Between the motor and the reducer of a robot's tool axis we need an idler. It meshes with a 50-tooth pinion at 128 mm centre distance and a 58-tooth wheel at 136 mm. Both are module 2 with a 20° pressure angle. The wheel's teeth run from z = 0 to z = 20 mm, the pinion's from z = 2 to z = 22.

The idler turns on two ball bearings, 25 x 47 x 12 mm, stacked on a fixed upright pin from z = -7 to z = 17. The pin's shoulder above them is 31 mm across. The gear room's roof is at z = 24 and its floor at z = -34.

Each mesh passes up to 350 N, in both directions, at up to 1,900 rpm in grease. The shop can neither grind nor nitride teeth. Yearly need: 400.

Centre distances settle the teeth: 128 mm at module 2 means 128 teeth in the pair, so the idler has 78, and 58 + 78 also gives the 136 mm. The tip circle is 160 mm and the face is 20 mm wide, like its neighbours. It lies level with the wheel's and shares 18 mm with the pinion's, which sits 2 mm higher. The teeth are thinned by 0.12 mm for backlash.

With no way to finish hardened teeth, I use 42CrMo4 bar already tempered to 30 HRC and hob it last, so no quench distorts the flanks. A load of 350 N is light for this steel, even on the 18 mm of face shared with the pinion.

The bearing seat is ground first and the teeth are hobbed on it, which keeps them concentric. It is 0.012 mm under 47 mm, for a light press fit. The two bearings need 24 mm, more than the face gives, so a hub of 64 mm reaches down to z = -7. At the top a 3 mm lip with a 42 mm bore rests on the outer ring and clears the pin's shoulder.

The part in build123d (millimetres):

```python
"""Idler gear."""

import math
from typing import NamedTuple
from build123d import *

def polar(r, angle):
    return r * math.cos(math.radians(angle)), r * math.sin(math.radians(angle))


PITCH = {3: 0.5, 4: 0.7, 5: 0.8, 6: 1, 8: 1.25, 10: 1.5, 12: 1.75, 16: 2, 20: 2.5}
TAP_DRILL = {3: 2.5, 4: 3.3, 5: 4.2, 6: 5, 8: 6.8, 10: 8.5, 12: 10.2, 16: 14, 20: 17.5}
SNUG = 0.012
KEY_RISE = 3.3
J4_MODULE = 2
J4_TEETH = (50, 78, 58)
J4_WIDTH = 20
J4_GEAR_Z = -16
IDLER_BEARING = (25, 47, 12)


def lathe(points):
    """A body of revolution about z from (radius, z) corners."""
    return Solid.revolve(Face(Wire.make_polygon([(r, 0, z) for r, z in points])), 360, Axis.Z)


def block(x, y, z):
    return Solid.make_box(x[1] - x[0], y[1] - y[0], z[1] - z[0], Plane((x[0], y[0], z[0])))


def prism(face, low, high, plane=Plane.XY):
    return Solid.extrude(plane.offset(low) * face, plane.z_dir * (high - low))


def drill_depth(holes):
    """Size and full depth of the drill that goes first."""
    pitch = holes.pitch or PITCH.get(holes.d, 0)
    if holes.kind in ("tapped", "tapped through", "port"):
        return holes.d - pitch if holes.pitch else TAP_DRILL[holes.d], holes.depth + (2 * pitch if holes.kind == "tapped" else 0)
    if "reamed" in holes.kind:
        return round(holes.d) - (0.2 if holes.d < 13 else 0.5), holes.depth + (2 if holes.kind == "reamed" else 0)
    return holes.d, holes.depth


def thread_depth(holes):
    return min(holes.depth, 10) if holes.kind == "port" else holes.depth


def drill(*patterns):
    tools = []
    for holes in patterns:
        d, depth = drill_depth(holes)
        mouth = [(0, 1), (holes.sink[0] / 2, 1), (holes.sink[0] / 2, -holes.sink[1]), (holes.d / 2, -holes.sink[1])] if holes.sink else [(0, 1), (holes.d / 2, 1)]
        if "through" in holes.kind:
            end = [(holes.d / 2, -depth - 1), (0, -depth - 1)]
        else:
            step = [(holes.d / 2, -thread_depth(holes)), (d / 2, -thread_depth(holes))] if d < holes.d else []
            end = [*step, (d / 2, -depth - (holes.kind == "port")), (0, -depth - 0.3 * d)]
        tool = lathe(dict.fromkeys(mouth + end))
        tools += [place * tool for place in holes.places()]
    add(tools, mode=Mode.SUBTRACT)


def cut(*bodies):
    add(list(bodies), mode=Mode.SUBTRACT)


def contour(start, *steps, edge=0.5, inside=False):
    """Radius and z along steps (diameter, z of its end), with every outside edge broken."""
    way, points = -1 if inside else 1, []
    for k, (d, end) in enumerate(steps):
        r, before, after = d / 2, steps[k - 1][0] if k else -way * 999, steps[k + 1][0] if k + 1 < len(steps) else -way * 999
        points += [(r - way * edge, start), (r, start + edge)] if way * (d - before) > 2 * edge else [(r, start)]
        points += [(r, end - edge), (r - way * edge, end)] if way * (d - after) > 2 * edge else [(r, end)]
        start = end
    return points


def hollow(start, *steps, edge=0.5):
    return contour(start, *steps, edge=edge, inside=True)


def turned(profile):
    outer, inner = profile
    return lathe(outer + (inner[::-1] or [(0, outer[-1][1]), (0, outer[0][1])]))


IDLER_TOP = J4_GEAR_Z + J4_WIDTH - 3
IDLER_LOW = IDLER_TOP - 2 * IDLER_BEARING[2]


class Gear(NamedTuple):
    module: float
    teeth: int
    width: float
    backlash: float = 0.12

    @property
    def tip(self):
        return self.module * (self.teeth + 2)


J4_PINION, IDLER, J4_WHEEL = (Gear(J4_MODULE, teeth, J4_WIDTH) for teeth in J4_TEETH)


def idler_blank(more=0):
    low = IDLER_LOW - J4_GEAR_Z
    return contour(low, (64, 0), (IDLER.tip, IDLER.width)), hollow(low, (IDLER_BEARING[1] - SNUG - more, IDLER_TOP - J4_GEAR_Z), (42, IDLER.width))


def cut_teeth(gear):
    """Involute teeth of 20 degrees, the first on +x."""
    pitch = gear.module * gear.teeth / 2
    base, root, top = pitch * math.cos(math.radians(20)), pitch - 1.25 * gear.module, gear.tip / 2 + 0.3
    roll = lambda r: math.degrees(math.tan(a := math.acos(min(base / r, 1))) - a)
    half = lambda r: 90 / gear.teeth - math.degrees(gear.backlash / 2 / pitch) + roll(pitch) - roll(r)
    edges = []
    for middle in (360 * k / gear.teeth for k in range(gear.teeth)):
        up, down = ([polar(r, middle + side * half(r)) for r in (max(root, base), pitch, top)] for side in (-1, 1))
        edges += [Edge.make_three_point_arc(*up), Edge.make_line(up[2], down[2]), Edge.make_three_point_arc(*down[::-1])]
        gap = [down[0], *([polar(root, middle + half(root)), polar(root, middle + 360 / gear.teeth - half(root))] if base > root else []), polar(max(root, base), middle + 360 / gear.teeth - half(root))]
        edges += [Edge.make_line(a, b) for a, b in zip(gap, gap[1:])]
    cut(prism(Face(Wire.make_circle(top + 5), [Wire(edges)]), 0, gear.width))


def key(servo, low, high, less=0):
    return block((0, servo.shaft / 2 + KEY_RISE - less), (-servo.key / 2, servo.key / 2), (low, high))


blank = idler_blank()
gear = IDLER
servo = None
holes = None

with BuildPart() as piece:
    add(turned(blank))
    cut_teeth(gear)
    if servo:
        cut(key(servo, -1, 60))
    if holes:
        drill(holes)

result = piece.part
```
